This is the frame of a belt-driven linear axis, 200 a year, held by M8 nuts in 8 mm slots; positions run from its drive end and the middle of its underside. Its front carries a 20 mm rail, 54 up, with M5 screws every 60 mm into a 10 x 6 steel nut strip, and end stops on M8 screws 21.5 above and below the rail; the drive head's foot takes M8 screws below, at 18 and 58 along and ±21.5 across, and 6 mm dowels at (10, -6.5) and (66, 6.5). Inside, a 32 mm belt measures 40 over its two strands about an axis 74 up, a tensioner 49.6 wide with tongues to 53.6 pulls 2,300 N against the far end at 590 and is locked by two M8 screws on the middle line, into slot nuts under a floor 48 up, a cap snaps onto that end, and a 3 mm hex driver must reach clamp screws from below at 255 to 315 along, ±20 across.

The section is constant and has closed cells, so I extrude it in 6063-T6 and mill only what varies along the length. It is 75 wide and 100 high. A 50 mm channel in the top holds the belt, and grooves 2 mm deep in its sides guide the tensioner's tongues. Two slots each on front, rear and underside take the M8 nuts behind 3 mm lips, and a seventh in the channel's floor takes those of the tensioner's lock screws.

Only 5 mm of metal lies behind the rail, too little for a good M5 thread in aluminium, so a closed chamber there takes the steel strip. The rail's seat is milled 1 mm deep, and its lower shoulder aligns the rail.

The driver enters through the mouths of the lower slots and eight 5 mm holes. At 20 mm from the middle these pass 1.5 mm outside the belt's edge. Round cores in the section locate the cap's pegs, and two 7 mm side holes catch its hooks.

The model, in build123d:

```python
"""Beam."""

import math
from typing import NamedTuple
from build123d import *

RIGHT = (1, 0, 0)
FRONT = (0, -1, 0)
REAR = (0, 1, 0)
DOWN = (0, 0, -1)
BOTH = (-1, 1)
LEAD = 0.3  # lead-in at the mouths of holes
DOWEL_PLAY = 0.03


class Drilling(NamedTuple):
    """A set of equal holes. Depths count from the mouths, which look toward `way`."""
    name: str
    way: tuple
    mouths: list
    d: float
    depth: float
    pitch: float = 0  # tapped
    through: bool = False
    reamed: bool = False
    seat: tuple = ()  # counterbore: diameter, depth
    centring: bool = False  # the counterbore is an H7 seat
    lead: float = LEAD
    point: float = 0  # angle of the drill's point, where it comes near another face

    @property
    def drill_d(self):
        return round(self.d - (self.pitch or 0.2 * self.reamed), 1)

    @property
    def drill_depth(self):
        return self.depth + (0 if self.through else 1.6 * self.pitch or 0.6 * self.reamed)


def mirrored(half):
    """The whole outline from its right half."""
    return half + [(-u, v, r) for u, v, r in reversed(half)]


def rectangle(u0, u1, v0, v1, r=0):
    return [(u0, v0, r), (u1, v0, r), (u1, v1, r), (u0, v1, r)]


BEAM_L, BEAM_W, BEAM_H, BEAM_R = 590, 75, 100, 4
RAIL_UP = 54
MID_Y = BEAM_W / 2
CARRIAGE_X = 285
CLAMP_SCREWS = [(x, side * 20) for x in (-30, -10, 10, 30) for side in BOTH]  # from the middle of the belt clamp, four to a belt end
RAIL_W = 20
RAIL_PITCH = 60
RAIL_SCREWS = 8
RAIL_SEAT = 1  # depth of the milled seat and its datum shoulder
RAIL_ROOM = 1  # the seat ends just above the rail, so the stops bear on both lips of each slot
RAIL_XS = [(k - (RAIL_SCREWS - 1) / 2) * RAIL_PITCH for k in range(-1, RAIL_SCREWS + 1)]  # one spare hole beyond each end
SLOT_W, SLOT_SPACING = 8.2, 43  # 8 mm T-slots for M8 slot nuts
SLOT_LIP, SLOT_ROOM, SLOT_DEPTH, SLOT_BEVEL = 3, 14.2, 10, 2.5
CHANNEL_HALF, LIP_T, GROOVE_H, GROOVE_DEPTH = 25, 2, 3.5, 4  # the grooves under the lips take an optional cover strip
TROUGH_HALF, FLOOR_UP, LEDGE_UP, GUIDE_DEPTH = 23, 48, 62, 2  # return strand's trough and the slider's undercut guide
LIP_RELIEF, LIP_RELIEF_H = rectangle(400, 428, CHANNEL_HALF - 10, CHANNEL_HALF + 3, 4.5), 10  # a notch in the channel's rear lip
STRIP_W = 10
STRIP_T = 6
STRIP_Y = 6
STRIP_PLAY = 0.5
ACCESS_D = 5  # a 3 mm hex driver reaches the belt clamp's screws from below, past the return strand
CORE_D = 4.2
CELL_HALF, CATCH_D, CATCH_X = 25, 7, 21.7  # the cap's hooks catch in holes through the floors of the lower slots
CORES = [(side * 31.5, z) for side in BOTH for z in (17.5, 90)]
SLOT_UPS = [RAIL_UP + side * SLOT_SPACING / 2 for side in BOTH]
RAIL_BED = (0, BEAM_L, RAIL_UP - RAIL_W / 2, RAIL_UP + RAIL_W / 2 + RAIL_ROOM)
SLOT_SEAT_DEPTH = 2
SLOT_SEATS = {10: [(BEAM_L / 2 + x, z) for z in SLOT_UPS for x in RAIL_XS],
              12: [(BEAM_L / 2 + x + RAIL_PITCH / 2, SLOT_UPS[0]) for x in RAIL_XS[1:-2]]}  # centring seats, by diameter
BOTTOM_WALL = 5
FOOT_DOWELS = [(10, -6.5), (66, 6.5)]


def t_slot(u, v, inward):
    """Corners of a T-slot whose mouth lies at (u, v), in anticlockwise order round the section."""
    mouth, room = SLOT_W / 2, SLOT_ROOM / 2
    half = [(-mouth, 0, 0.5), (-mouth, SLOT_LIP, 0.5), (-room, SLOT_LIP, 0), (-room, SLOT_DEPTH - SLOT_BEVEL, 0), (SLOT_BEVEL - room, SLOT_DEPTH, 0)]
    return [(u + a * inward[1] + b * inward[0], v - a * inward[0] + b * inward[1], r) for a, b, r in mirrored(half)]


BEAM_OUTLINE = mirrored([
    *t_slot(SLOT_SPACING / 2, 0, (0, 1)), (MID_Y, 0, BEAM_R),  # slots of the underside and the rear
    *t_slot(MID_Y, SLOT_UPS[0], (-1, 0)), *t_slot(MID_Y, SLOT_UPS[1], (-1, 0)), (MID_Y, BEAM_H, BEAM_R),
    (CHANNEL_HALF, BEAM_H, 0.5), (CHANNEL_HALF, BEAM_H - LIP_T, 0.5), (CHANNEL_HALF + GROOVE_DEPTH, BEAM_H - LIP_T, 0.5),
    (CHANNEL_HALF + GROOVE_DEPTH, BEAM_H - LIP_T - GROOVE_H, 0.5), (CHANNEL_HALF, BEAM_H - LIP_T - GROOVE_H, 0.5),
    (CHANNEL_HALF, LEDGE_UP + GROOVE_H, 0.5), (CHANNEL_HALF + GUIDE_DEPTH, LEDGE_UP + GROOVE_H, 0.5), (CHANNEL_HALF + GUIDE_DEPTH, LEDGE_UP, 0.5),
    (TROUGH_HALF, LEDGE_UP, 1), (TROUGH_HALF, FLOOR_UP, 1), *t_slot(0, FLOOR_UP, (0, -1))[:5]])
BEAM_CELL = [(1.5, BOTTOM_WALL, 1), (11.5, BOTTOM_WALL, 1), (11.5, 9, 2), (15.5, 13, 2), (CELL_HALF, 13, 2),
             (CELL_HALF, 45, 2), (10, 45, 2), (10, 39, 2), (6, 35, 2), (1.5, 35, 2)]
STRIP_CHAMBER = rectangle(MID_Y - STRIP_Y - STRIP_T - STRIP_PLAY, MID_Y - STRIP_Y, RAIL_UP - (STRIP_W + STRIP_PLAY) / 2, RAIL_UP + (STRIP_W + STRIP_PLAY) / 2)
BEAM_VOIDS = [[(side * u, v, r) for u, v, r in void][::side] for void in (BEAM_CELL, STRIP_CHAMBER) for side in BOTH]
BEAM_HOLES = [
    Drilling("rail screws", FRONT, [(BEAM_L / 2 + x, RAIL_SEAT - MID_Y, RAIL_UP) for x in RAIL_XS], 5.3, STRIP_Y - RAIL_SEAT, through=True),
    *[Drilling("cap catch", way, [(BEAM_L - CATCH_X, way[1] * (MID_Y - SLOT_DEPTH), SLOT_UPS[0])], CATCH_D, MID_Y - SLOT_DEPTH - CELL_HALF, through=True, lead=0)
      for way in (FRONT, REAR)],
    Drilling("foot dowels", DOWN, [(x, y, 0) for x, y in FOOT_DOWELS], 6 + DOWEL_PLAY, BOTTOM_WALL, through=True, reamed=True),
    Drilling("driver access", DOWN, [(CARRIAGE_X + x, y, SLOT_DEPTH) for x, y in CLAMP_SCREWS], ACCESS_D, FLOOR_UP + 1 - SLOT_DEPTH, through=True, lead=0)]
HANGING = (Align.CENTER, Align.CENTER, Align.MAX)


def outline(corners, plane=Plane.XY):
    """A sketch on the plane, with each corner rounded by its radius."""
    with BuildSketch(plane) as sketch:
        Polygon(*[(u, v) for u, v, _ in corners], align=None)
        for radius in {r for _, _, r in corners if r}:
            fillet([sketch.vertices().sort_by_distance((u, v, 0))[0] for u, v, r in corners if r == radius], radius)
    return sketch.sketch


def facing(point, way, along=None):
    """The place at point whose z looks toward way."""
    return Plane(point, x_dir=along or (REAR if way[0] else RIGHT), z_dir=way).location


def bore(d, depth, lead):
    """Cuts a flat-bottomed bore with a chamfered mouth at the current locations."""
    Cylinder(d / 2, depth, align=HANGING, mode=Mode.SUBTRACT)
    if lead:
        Cone(d / 2, d / 2 + lead, lead, align=HANGING, mode=Mode.SUBTRACT)


def drill(drillings):
    """Cuts sets of holes into the part that is being built."""
    for hole in drillings:
        with Locations(*[facing(mouth, hole.way) for mouth in hole.mouths]):
            bore(*(hole.seat or (hole.d, hole.depth)), hole.lead)
            if hole.seat:
                Hole(hole.d / 2, hole.depth)
            if hole.drill_depth > hole.depth:
                Hole(hole.drill_d / 2, hole.drill_depth)
            if hole.point:
                with Locations((0, 0, -hole.drill_depth)):
                    Cone(0, hole.drill_d / 2, hole.drill_d / 2 / math.tan(math.radians(hole.point / 2)), align=HANGING, mode=Mode.SUBTRACT)


with BuildPart() as beam:
    extrude(outline(BEAM_OUTLINE, Plane.YZ), BEAM_L, RIGHT)
    for void in BEAM_VOIDS:
        extrude(outline(void, Plane.YZ), BEAM_L, RIGHT, mode=Mode.SUBTRACT)
    with BuildSketch(Plane.YZ), Locations(*CORES):
        Circle(CORE_D / 2)
    extrude(amount=BEAM_L, mode=Mode.SUBTRACT)
    front = Plane.XZ.offset(MID_Y)
    extrude(outline(rectangle(*RAIL_BED), front), RAIL_SEAT, REAR, mode=Mode.SUBTRACT)
    with BuildSketch(front):
        for d, places in SLOT_SEATS.items():
            with Locations(*places):
                Circle(d / 2)
    extrude(amount=-SLOT_SEAT_DEPTH, mode=Mode.SUBTRACT)
    extrude(outline(LIP_RELIEF, Plane.XY.offset(BEAM_H)), LIP_RELIEF_H, DOWN, mode=Mode.SUBTRACT)
    drill(BEAM_HOLES)

result = beam.part
```
